Two of these line the foot of a sliding tube in a telescopic pole, one on each flank, so that it runs without rattle inside the next tube.

- The sliding tube is 25 mm outside with a 1 mm wall. On each flank it has two 4 mm holes, 8 and 22 mm above its sawn foot.
- The outer tube's bore is 27 mm; play on the diameter should be about 0.4 mm. Midway between the flanks a ridge in the bore comes within 12 mm of the axis. It runs in a groove along the sliding tube, where that tube's wall lies 10 to 11 mm from the axis.
- At full draw the pair must stop against a shoulder with a 25.9 mm bore, and hold 150 N.
- Each takes up to 310 N sideways.
- A coiled electric lead runs up the tube and must not rub on the sawn edge.
- Grit and damp get in; nobody will oil it.
- 40,000 a year.

Running dry on anodised aluminium points to acetal, moulded. The outside is 26.6 mm across, which leaves the 0.4 mm of play and a shell only 0.8 mm thick. It is 30 mm long, so 310 N spreads to under 0.5 MPa.

A full half-ring would hit the ridge in the outer bore. I stop each shell 5 mm short of the parting plane, which leaves it bearing on the flanks.

Two 3.8 mm studs enter the tube's holes and end 0.1 mm short of the inside of the wall, so the lead never meets them. Nothing else fastens the shell: once inside the outer tube it cannot lift off. At the end stop the four studs of a pair share 150 N, which presses each on the edge of its hole with about 11 MPa.

Below the foot a lip turns in under the sawn edge. The two lips meet as a funnel, 3.5 mm deep, that guides the lead in.

The part in OpenSCAD (millimetres):

```openscad
// Middle guide. y runs up the tube from its sawn foot; z points away from the tube's axis, toward the flank.

$fn = 96;

TUBES = [29, 25, 21];
TUBE_WALL = 1;
GUIDE_H = 30;
GUIDE_LIP = 3.5;
GUIDE_PLAY = 0.4;  // the play is on the diameter
STUDS = [8, 22];
STUD_D = 4;

d = TUBES[1];
r = d / 2;
out = d / 2 + TUBE_WALL - GUIDE_PLAY / 2;
eps = 0.01;

module shell() {
    difference() {
        rotate([-90, 0, 0])
            rotate_extrude(angle = -180)
                polygon([
                    [r - 2.8, 0], [r - 2.8, -0.9], [r - 0.3, -GUIDE_LIP], [r + 0.45, -GUIDE_LIP],
                    [out, -1.5], [out, GUIDE_H], [r, GUIDE_H], [r, 0],
                ]);

        // clear of the outer tube's ridge
        translate([-d, 0, -eps])
            cube([2 * d, GUIDE_H + eps, 0.2 * d + eps]);
        for (m = [0, 1])
            mirror([m, 0, 0])
                translate([r - 0.7, -d, -eps])
                    cube([d - (r - 0.7), d + eps, 0.2 * d + eps]);
    }
}

module studs() {
    for (y = STUDS)
        translate([0, y, d / 2 - TUBE_WALL + 0.1])
            cylinder(d = STUD_D - 0.2, h = TUBE_WALL + 0.2);
}

union() {
    shell();
    studs();
}
```
